This cap sits on top of a toy robot, frames its push button and takes a child's lean.
- Datum: x from the middle plane, y back from the wheel axle, z up from the floor.
- Body top below it: R41.5 about (y 22, z 41) ahead of y 10.6, R21 about (16.3, 60.7) behind. Its two halves meet in a seam at the middle plane, and the top falls 1° from there to each side. A slot through it, centred at y 9.7, runs across to round ends of R2.55 at x ±12.5.
- Circuit board inside the body: top face at z 72, 1.2 thick, with 2.4 mm holes at x ±12.5, y 9.7 for 2.2 x 8 tapping screws from below. Ribs in the body, just above the board near both ends, keep it from rising.
- Button: 15.6 mm across at y 9.7. Its flange, 19.4 x 19.2 mm, has its top 1.55 mm above the body's skin and must float.
- Load: 110 N down.
- Glossy, handled daily. 50,000 a year.

The lean has to reach the body's top without bending a thin cap. The cover therefore follows the skin with a 0.1 mm gap at the middle, where it comes to rest almost at once. It is glossy black ABS, injection moulded, so it needs no paint.

The raised middle stands 3.1 mm above the skin. Thin side tabs, 1.1 mm high, widen it to x ±28.4. The body has fallen 0.5 mm there, so their edges start 0.6 mm above it. Once the middle rests, a tab that is leaned on bends the last 0.5 mm over its 9 mm. Taken as a flat strip 1 mm thick, it strains 1.5 x 1 x 0.5 / 9² = 0.9%, and ABS yields at about 2%. A room for the button's flange is cut up to 1.8 mm above the skin, which leaves a 1.3 mm roof and 0.25 mm for the flange to float. The button's hole is 16 mm. Shallow pockets beyond the room keep the wall near 2 mm and leave 1.4 mm ribs. The one behind the room rests on the body at the middle; the two beside it start 0.3 mm above it.

Two bosses of about 5 mm pass through the slot to the board at z 72. The screws come from below, so none shows.

The part in build123d (millimetres):

```python
"""Top cover."""

import math
from functools import cache
from build123d import *

LOW_DRAFT = 0.6
WALL = 2.0
LEAD_IN = 0.3


def polar(r, angle, centre=(0, 0)):
    return centre[0] + r * math.cos(math.radians(angle)), centre[1] + r * math.sin(math.radians(angle))


def slope(angle):
    return math.tan(math.radians(angle))


BROW, BROW_R = (22, 41), 41.5
CHIN_R = 78
CHIN = (BROW[0] - BROW_R + CHIN_R, BROW[1])
NAPE_R, NAPE_ANGLE = 21, 106
NAPE = polar(BROW_R - NAPE_R, NAPE_ANGLE, BROW)
BACK_Y = NAPE[0] + NAPE_R
BELLY_Z, STEP_Y, STEP_Z, CORNER_R = 4, 27, 11, 4.3
COVER_X, COVER_Y0, COVER_Y1, COVER_H, COVER_NOSE_R, COVER_SIDE_ANGLE = 19.3, -2.8, 29, 3.1, 2.6, 10
TAB_X, TAB_Y0, TAB_Y1, TAB_H, TAB_R = 28.4, -3.8, 27, 1.1, 2.5
COVER_CEILING, COVER_GAP = 1.8, 0.1
BUTTON_Y = 9.7
BUTTON_D = 15.6
COVER_SCREW_X = 12.5
PILOT_D = 1.75
KEY_BOARD_Z = 72


def post(a, b, d, mode=Mode.ADD, draft=LOW_DRAFT):
    """A round boss or core from point a, where it is d across, narrowing to point b."""
    way = Vector(b) - Vector(a)
    plane = Plane(a, z_dir=way)
    if draft:
        add(Solid.make_cone(d / 2, d / 2 - way.length * slope(draft), way.length, plane), mode=mode)
    else:
        add(Solid.make_cylinder(d / 2, way.length, plane), mode=mode)


def hole(a, b, d, lead_in=LEAD_IN, draft=0.0):
    """A cored hole from its mouth a, which has a lead-in, to b, where it is d across."""
    way = Vector(b) - Vector(a)
    mouth = d + 2 * way.length * slope(draft)
    post(a, b, mouth, Mode.SUBTRACT, draft)
    if lead_in:
        add(Solid.make_cone(mouth / 2 + lead_in, mouth / 2 - 0.1, lead_in + 0.1, Plane(a, z_dir=way)), mode=Mode.SUBTRACT)


def pilot(a, b):
    """The cored hole for a tapping screw, from its mouth a to b."""
    hole(a, b, PILOT_D - math.dist(a, b) * slope(LOW_DRAFT), draft=LOW_DRAFT)


def drawn(shape, plane, start, end, draft=0.0, mode=Mode.ADD):
    """Extrudes a flat shape from start to end along the plane's normal, narrowing by the draft."""
    for face in (plane.offset(start) * shape).faces():
        face = face if face.normal_at().dot(plane.z_dir) * (end - start) > 0 else -face
        extrude(face, abs(end - start), taper=draft, mode=mode)


def rect(u0, u1, v0, v1, r=0.0):
    face = Face(Wire.make_polygon([(u0, v0), (u1, v0), (u1, v1), (u0, v1)]))
    return face.fillet_2d(r, face.vertices()) if r else face


def disc(at, d):
    return Face(Wire.make_circle(d / 2, Plane((*at, 0))))


SIDE, TOP = Plane.YZ, Plane.XY  # (y, z) along +x, and (x, y) along +z
FRONT = Plane.XZ  # (x, z) along -y


@cache
def side_outline(inset=0.0, rounded=True):
    """The body's outline at the seam, moved in by inset."""
    belly, step_y, step_z, back = BELLY_Z + inset, STEP_Y - inset, STEP_Z + inset, BACK_Y - inset
    chin_end = 180 + math.degrees(math.asin((CHIN[1] - belly) / (CHIN_R - inset)))
    with BuildSketch() as outline:
        with BuildLine():
            for centre, r, a, b in ((NAPE, NAPE_R, 0, NAPE_ANGLE), (BROW, BROW_R, NAPE_ANGLE, 180), (CHIN, CHIN_R, 180, chin_end)):
                CenterArc(centre, r - inset, a, b - a)
            Polyline(polar(CHIN_R - inset, chin_end, CHIN), (step_y, belly), (step_y, step_z), (back, step_z), (back, NAPE[1]))
        make_face()
        if rounded:
            corners = outline.vertices().filter_by(lambda v: v.Y < step_z + 0.1)
            fillet([v for v in corners if v.Y < belly + 0.1 or v.X > back - 0.1], CORNER_R - inset)
    return outline.face()


@cache
def skin(inset):
    """The body without draft, less inset all round: the panels take their curve from it."""
    return Solid.extrude(SIDE.offset(-60) * side_outline(inset, False), (120, 0, 0))


def curved(shape, outer, inner, plane=FRONT, span=(-12, 30), draft=0.0, mode=Mode.ADD):
    """A plate of this shape that follows the skin, between two insets."""
    with BuildPart() as plate:
        drawn(shape, plane, *span, draft)
        add(skin(outer), mode=Mode.INTERSECT)
        add(skin(inner), mode=Mode.SUBTRACT)
    add(plate.part, mode=mode)


TOP_SPAN = (70, 90)


def top_edges(part):
    """The edges between a cover's curved top and its flat or upright sides."""
    tops = [face for face in part.faces() if face.geom_type == GeomType.CYLINDER and abs(face.normal_at().X) < 0.01 and face.normal_at().Z > 0.2]
    edges = [edge for face in tops for edge in face.edges()]
    return [edge for edge in edges if edges.count(edge) == 1]


with BuildSketch() as section:
    add(side_outline(-COVER_H, False))
    add(rect(COVER_Y0, COVER_Y1, *TOP_SPAN), mode=Mode.INTERSECT)
    fillet(section.vertices().filter_by(lambda v: v.Y > TOP_SPAN[0] + 1 and not COVER_Y0 + 0.1 < v.X < COVER_Y1 - 0.1), COVER_NOSE_R)
with BuildPart() as cover:
    drawn(section.face(), SIDE, -TAB_X, TAB_X)
    foot, head = (COVER_X - (z - 76) * slope(COVER_SIDE_ANGLE) for z in TOP_SPAN)
    drawn(Face(Wire.make_polygon([(-foot, TOP_SPAN[0]), (foot, TOP_SPAN[0]), (head, TOP_SPAN[1]), (-head, TOP_SPAN[1])])), FRONT, -40, 10, mode=Mode.INTERSECT)
    fillet([edge for end in cover.faces().filter_by(lambda f: abs(f.normal_at().X) > 0.9) for edge in end.edges() if edge.center().Z > TOP_SPAN[0] + 0.1], 0.6)
    for x0, x1 in ((COVER_X - 0.3, TAB_X), (-TAB_X, 0.3 - COVER_X)):
        with BuildPart() as tab:
            curved(rect(x0, x1, TAB_Y0, TAB_Y1, TAB_R), -TAB_H, 1, TOP, TOP_SPAN)
            fillet(top_edges(tab.part), 0.35)
    curved(rect(-COVER_X - 3, COVER_X + 3, COVER_Y0 + 2, TAB_Y1 - 1), -TAB_H, 1, TOP, TOP_SPAN)
    add(skin(-COVER_GAP), mode=Mode.SUBTRACT)
    x, y = BUTTON_D / 2 + 2.3, BUTTON_Y + BUTTON_D / 2 + 2.2  # a room for the button, with ribs round it and shallow pockets beyond
    curved(rect(-x, x, COVER_Y0 + 2.6, y, 1), -COVER_CEILING, 2, TOP, TOP_SPAN, mode=Mode.SUBTRACT)
    for pocket in (rect(3 - COVER_X, COVER_X - 3, y + 1.4, COVER_Y1 - 2.8, 1),
                   *(rect(*sorted((s * (x + 1.4), s * (COVER_X - 3))), COVER_Y0 + 2.6, y, 1) for s in (-1, 1))):
        curved(pocket, WALL - COVER_H, 2, TOP, TOP_SPAN, mode=Mode.SUBTRACT)
    for x in (-COVER_SCREW_X, COVER_SCREW_X):  # bosses through the seam's slot
        with BuildPart():
            post((x, BUTTON_Y, 85), (x, BUTTON_Y, KEY_BOARD_Z), 5.05)
            add(skin(-COVER_CEILING - 0.5), mode=Mode.INTERSECT)
        pilot((x, BUTTON_Y, KEY_BOARD_Z), (x, BUTTON_Y, KEY_BOARD_Z + 9.5))
    drawn(disc((0, BUTTON_Y), BUTTON_D + 0.4), TOP, *TOP_SPAN, mode=Mode.SUBTRACT)

result = cover.part
```
